Three of these stand between the body and the back plate of a spring-applied brake, at 55.5 mm radius, each clamped by an M5 screw through it at about 6 kN. Between those two mild steel faces lie a 6 mm armature and a 7 mm lining, each held to 0.02 mm, and the working gap, which must be 0.2 mm with no adjustment. The armature slides along the spacers, in slots cut to suit with 0.2 mm of play, and leans on them with 10 N m when the brake holds. The lining reaches 49 mm radius and the body 62 mm. That makes 9,000 a year.

The length does the real work: 6 + 7 + 0.2 = 13.2 mm. It is faced in a collet and held to 0.02 mm, so the brake goes together without shims. Free-cutting steel suits a small part turned from bar.

A 5.5 mm bore clears the screw. The outside is 9 mm, which stays inside the body's edge and well clear of the lining. With 0.3 mm chamfers the end faces keep about 32 mm², so 6 kN presses them at 190 MPa, below the yield of the mild steel they stand on; a thinner wall would soon sink in.

The armature's 10 N m is 180 N at this radius, little even if one spacer takes it all. The plain outside is its slideway.

CAD program (CadQuery, mm):

```python
"""Brake spacer."""

import cadquery as cq

CLEAR = {3: 3.4, 4: 4.5, 5: 5.5, 6: 6.6}
WEB_FACE = -143
BRAKE_L = 24
AIR_GAP = 0.2
ARMATURE_T = 6
LINING_T = 7
SPACER_D = 9
ARMATURE_FACE = WEB_FACE - BRAKE_L - AIR_GAP
BACK_PLATE_FACE = ARMATURE_FACE - ARMATURE_T - LINING_T
SPACER_L = WEB_FACE - BRAKE_L - BACK_PLATE_FACE

bore = CLEAR[5]
outside = SPACER_D
length = SPACER_L
outer = 0.3

result = (
    cq.Workplane("XY")
    .circle(outside / 2)
    .extrude(length)
    .edges("%CIRCLE")
    .chamfer(outer)
    .faces(">Z")
    .workplane(origin=(0, 0, length))
    .hole(bore)
)
```
